A control box has a lift-off hood. Its front panel must stay on the carriage when the hood comes off, because the pressure switches on it are piped and wired. Datum: the carriage's middle and top; depth counts back from the panel's face.

The hood's inside runs from x -78.5 to 308.5 and up to z 284.5, with its upper left corner cut off at 45 degrees, 86 mm each way. Its bends are rounded inside: 12 mm at both ends of that cut, 18 mm at the upper right. It is held by M4 screws 13 mm deep: from above at x 60 and 250, from the left at z 100. The carriage has M5 threads at x 30 and 48, 40 mm deep; beyond x 100 another panel covers it.

Four switches, 30 mm square, sit at x -48 and -2, z 18 and 53; a 22 mm blanking plug at -20/105. A cable chain passes at x 137 to 215, up to z 41. An earth lead ends on the panel's back at x 293, z 45. 300 a year.

The panel has to stand alone with the hood off, so it gets its own foot: a flange 48 mm deep from x 22 to 94, which stops short of the neighbouring panel. Two M5 screws hold it.

I cut it from 1.5 mm DC01. The outline follows the inside of the hood, with its left, top, right and sloping edges 0.5 mm further in. At the hood's full 387 mm, the powder on hood and panel, about 0.08 mm on each face, would make the panel some 0.3 mm too wide for the hood to slide over it. At 386 mm, about 0.3 mm stays free on each side after coating. Two more lips, 22 mm deep, fold back along the top and the left side. They stiffen the sheet and carry clinch nuts in 5.4 mm holes, because 1.5 mm is too thin for M4 threads. The hood's screws pull it onto these lips.

Small notches at the ends of each bend keep the sheet from tearing. The square switch openings and the plug's hole are lasered with the blank. A notch, 100 mm wide and 47 mm high, lets the chain through with at least 6 mm to spare. An earth stud is welded on before powder coating.

The model, in build123d:

```python
"""Box front. Stays on the carriage with its pressure switches when the hood is lifted."""

import math
from collections import namedtuple
from build123d import *

RIGHT, LEFT, BACK, FRONT, UP, DOWN = (1, 0, 0), (-1, 0, 0), (0, 1, 0), (0, -1, 0), (0, 0, 1), (0, 0, -1)
CUT = Mode.SUBTRACT


def grid(first, second):
    return [(a, b) for a in first for b in second]


def both(half, middle=0):
    return middle - half, middle + half


def around(at, points):
    return [(at[0] + a, at[1] + b) for a, b in points]


Metric = namedtuple("Metric", "pitch core clear head key seat")
METRIC = {3: Metric(0.5, 2.5, 3.4, 5.5, 2.5, 6.5), 4: Metric(0.7, 3.3, 4.5, 7, 3, 7.5), 5: Metric(0.8, 4.2, 5.5, 8.5, 4, 9.5), 6: Metric(1, 5, 6.6, 10, 5, 11),
          8: Metric(1.25, 6.8, 9, 13, 6, 14.5), 12: Metric(1.75, 10.2, 13.5, 18, 10, 20)}
SKIN = 1.5
INSET = SKIN + 0.5  # from the hood's outside: its sheet, and a gap that lets it slide over the panel when both are powder coated
BOX_X, BOX_H, BOX_CHAMFER, BOX_ROUND, BOX_SOFT = (-80, 310), 286, 87, 18, 12
FRONT_LIP, FRONT_FOOT, FRONT_SCREW_Y, CLINCH_HOLE = 22, 48, 13, 5.4
FRONT_FOOT_SCREWS, FRONT_TOP_SCREWS, FRONT_SIDE_SCREW = grid((30, 48), [FRONT_FOOT - 8]), grid((60, 250), [FRONT_SCREW_Y]), (FRONT_SCREW_Y, 100)  # from the box's face
GAUGES, GAUGE_W, BLANK_AT, BLANK_D, NOTCH = grid((-48, -2), (18, 53)), 30, (-20, 105), 22, (130, 230, 47)


def spots(way, level, points):
    """Places on the face that looks along way at that level; a point is the other two coordinates."""
    k = [abs(v) for v in way].index(1)
    return [Plane((*p[:k], level, *p[k:]), x_dir=BACK if k == 0 else RIGHT, z_dir=way).location for p in points]


def block(x, y, z, mode=Mode.ADD):
    with Locations((min(x), min(y), min(z))):
        Box(abs(x[1] - x[0]), abs(y[1] - y[0]), abs(z[1] - z[0]), align=Align.MIN, mode=mode)


def drill(places, d, depth):
    with Locations(*places):
        Cylinder(d / 2, depth, align=(Align.CENTER, Align.CENTER, Align.MAX), mode=CUT)


def clear(places, size, depth):
    drill(places, METRIC[size].clear, depth)


def outline(*corners):
    """A polygon; a corner's third number is its radius."""
    with BuildSketch() as sketch:
        Polygon(*[c[:2] for c in corners], align=None)
        for c in corners:
            if len(c) > 2:
                fillet(sketch.vertices().sort_by_distance((*c[:2], 0))[0], c[2])
    return sketch.sketch


def panel(a, b, r):
    return outline((a[0], b[0], r), (a[1], b[0], r), (a[1], b[1], r), (a[0], b[1], r))


def folded(t, *corners):
    """The section of a bent sheet that lies left of the line; a corner's third number is its inside radius, else t."""
    ways = [(Vector(b[:2]) - Vector(a[:2])).normalized() for a, b in zip(corners, corners[1:])]
    near, far = [], []
    for c, a, b in zip(corners, ways[:1] + ways, ways + ways[-1:]):
        other = Vector(c[:2]) + Vector(-a.Y - b.Y, a.X + b.X) * (t / (1 + a.dot(b)))
        r, turn = c[2] if len(c) > 2 else t, a.cross(b).Z
        near.append((*c[:2], r + t * (turn > 0)) if turn else c[:2])
        far.append((other.X, other.Y, r + t * (turn < 0)) if turn else (other.X, other.Y))
    return outline(*near, *far[::-1])


def prism(sketch, way, span, mode=Mode.ADD):
    """Extrudes a sketch between two levels along RIGHT (y, z), BACK (x, z) or UP (x, y)."""
    plane = {RIGHT: Plane.YZ.offset(min(span)), BACK: Plane.XZ.offset(-min(span)), UP: Plane.XY.offset(min(span))}[way]
    extrude(plane * sketch, abs(span[1] - span[0]), dir=way, mode=mode)


def front_screws(y=0, sunk=0):
    """Where the hood is screwed to the lips of the box's front."""
    return spots(UP, BOX_H - sunk, around((0, y), FRONT_TOP_SCREWS)) + spots(LEFT, BOX_X[0] + sunk, around((y, 0), [FRONT_SIDE_SCREW]))


def box_face():
    left, right, top = BOX_X[0] + INSET, BOX_X[1] - INSET, BOX_H - INSET
    cut = BOX_CHAMFER - INSET * (1 - math.tan(math.radians(22.5)))
    return outline((left, 0), (right, 0), (right, top, BOX_ROUND), (left + cut, top, BOX_SOFT), (left, top - cut, BOX_SOFT))


left, top, relief = BOX_X[0] + INSET, BOX_H - INSET, 4
foot, head, side = (22, 94), (30, 280), (10, 182)
wider = lambda span: (span[0] - SKIN, span[1] + SKIN)
with BuildPart() as p:
    prism(box_face(), BACK, (0, SKIN))
    for x, z in (wider(foot), (0, relief)), (wider(head), (top - relief, top)), ((left, left + relief), wider(side)):
        block(x, (0, SKIN), z, CUT)
    prism(folded(SKIN, (0, relief), (0, 0), (FRONT_FOOT, 0)), RIGHT, foot)
    prism(folded(SKIN, (FRONT_LIP, top), (0, top), (0, top - relief)), RIGHT, head)
    prism(folded(SKIN, (left, FRONT_LIP), (left, 0), (left + relief, 0)), UP, side)
    clear(spots(DOWN, 0, FRONT_FOOT_SCREWS), 5, SKIN)
    drill(front_screws(sunk=INSET), CLINCH_HOLE, SKIN)
    prism(panel(NOTCH[:2], (-5, NOTCH[2]), 1), BACK, (0, SKIN), CUT)
    for x, z in GAUGES:
        block(both(GAUGE_W / 2, x), (0, SKIN), both(GAUGE_W / 2, z), CUT)
    drill(spots(FRONT, 0, [BLANK_AT]), BLANK_D, SKIN)

result = p.part
```
